A simulator's pedals stand on a tray at the front end of this member, which reaches forward from under the seat. The datum is its rear mounting bolt, with distances measured forward. Two fixed plates, 101.6 mm apart inside, hold it with M8 cross bolts at 0 and 118 mm; they have holes every 59 mm, and reach must adjust in those steps. The tray's webs straddle it and take M8 cross bolts at 649 and 880 mm. The pedals' cables enter it from above around 300 mm. When a guest climbs in, 1,000 N can press down 984 mm ahead of the datum. In its higher setting, a frame tube crosses 55 mm above its centreline. We build 200 a year.

A closed section suits a long cantilever that also carries cables. I use box tube, 100 × 50 × 2.5 mm in S235, 965 mm long. It leaves 0.8 mm on each side between the plates for tolerance and paint, and its top stays 30 mm below the frame tube in the higher setting.

Twelve cross holes at 59 mm serve both the mounting and the tray's rear bolt. A thirteenth, 18 mm from the front end, takes the tray's front bolt. They lie at mid-height, where bending stress is lowest. They are 12.1 mm wide, for sleeves that keep the bolts from crushing the tube.

The cables' slot, 150 × 50 mm, is cut in the top wall only. It leaves a section modulus of 7,480 mm³. The moment there is 732 N m, so the stress is 98 MPa.

The part in build123d (millimetres):

```python
"""Pedal beam. Its x runs rearward from the front end, along the centreline; the rear mounting bolt, the brief's datum, is at x = 898. The constants give places in the whole simulator, where the front end is at x = -1010."""

from build123d import *

BEAM, BEAM_WALL, BEAM_CORNER, BEAM_Z, BEAM_ENDS = (100, 50), 2.5, 5, 434, (-1010, -45)
BEAM_PITCH = 59
BEAM_HOLES = [-112 - BEAM_PITCH * k for k in range(12)]
BEAM_SLOT = (150, 50)
BEAM_SLOT_X = -414
STAY_FOOT = (-992, BEAM_Z)
CRUSH_HOLE = 12.1


def box_section(size, wall, corner):
    with BuildSketch(Plane.YZ) as sketch:
        RectangleRounded(*size, corner)
        RectangleRounded(size[0] - 2 * wall, size[1] - 2 * wall, corner - wall, mode=Mode.SUBTRACT)
    return sketch.sketch


with BuildPart() as beam:
    extrude(box_section(BEAM, BEAM_WALL, BEAM_CORNER), BEAM_ENDS[1] - BEAM_ENDS[0])
    with Locations([(x - BEAM_ENDS[0], 0) for x in (*BEAM_HOLES, STAY_FOOT[0])]):
        Cylinder(CRUSH_HOLE / 2, BEAM[0], rotation=(90, 0, 0), mode=Mode.SUBTRACT)
    with BuildSketch(), Locations((BEAM_SLOT_X - BEAM_ENDS[0], 0)):
        SlotOverall(*BEAM_SLOT)
    extrude(amount=BEAM[1], mode=Mode.SUBTRACT)

result = beam.part
```
